Four of these stop a worktop appliance from sliding and keep its hard base off the table.
- Each fits a blind hole in a phenolic boss: 4.0 mm across at the mouth, 3.9 mm at the bottom, 8 mm deep. The flat round the hole is 8.5 mm across.
- The flat must stand 1 mm above the worktop.
- Load: up to 55 N on one pad, when someone leans on the middle of the handle.
- It is pushed in by hand from below, without glue, and must stay in when the appliance is lifted or dragged.
- Surroundings: warm, with grease, batter and wet cloths.
- 240,000 a year.

A soft disc with a barbed stem needs neither screw nor glue. The disc is 1 mm thick and as wide as the boss, 8.5 mm, narrowing to 8.1 mm at the table. There 55 N gives 55 / 51.5 = 1.1 MPa, which a thin rubber disc bears with little squash.

The stem is 6 mm long, so 2 mm of the hole stays free for trapped air. Its core is 3.4 mm and slides in easily. Two barbs of 4.6 mm are squeezed by about 0.6 mm in the hole. They slope toward the tip and are square behind, so they go in more easily than they come out.

The rubber is nitrile (NBR) of about 60 Shore A, which grips the table and stands warmth, wet cleaning and grease. EPDM grips too and stands warmth and wet cleaning, but not the grease: fats and oils swell and soften it, and disc and barbs then hold less well. The pad is pressed in a tool parted at the disc's shoulder, and the low barbs strip out by stretching.

The part in FreeCAD (millimetres):

```python
"""Pad, of nitrile rubber (NBR), about 60 Shore A, since it meets grease."""

import FreeCAD as App
import Part
from FreeCAD import Vector

BASE_Z = 1
PAD_D, PAD_H, PAD_STEM, PAD_L, PAD_BARB = 8.5, BASE_Z, 4, 6, 4.6

core, top = PAD_STEM / 2 - 0.3, PAD_H + PAD_L
barbs = [point for z in (top - 4.5, top - 2) for point in ((core, z), (PAD_BARB / 2, z), (PAD_BARB / 2, z + 0.3), (core, z + 2))]

points = [(0, 0), (PAD_D / 2 - 0.2, 0), (PAD_D / 2, PAD_H), (core, PAD_H), *barbs, (0, top), (0, 0)]
profile = Part.Face(Part.makePolygon([Vector(x, 0, z) for x, z in points]))

result = profile.revolve(Vector(0, 0, 0), Vector(0, 0, 1), 360)
Part.show(result)
```
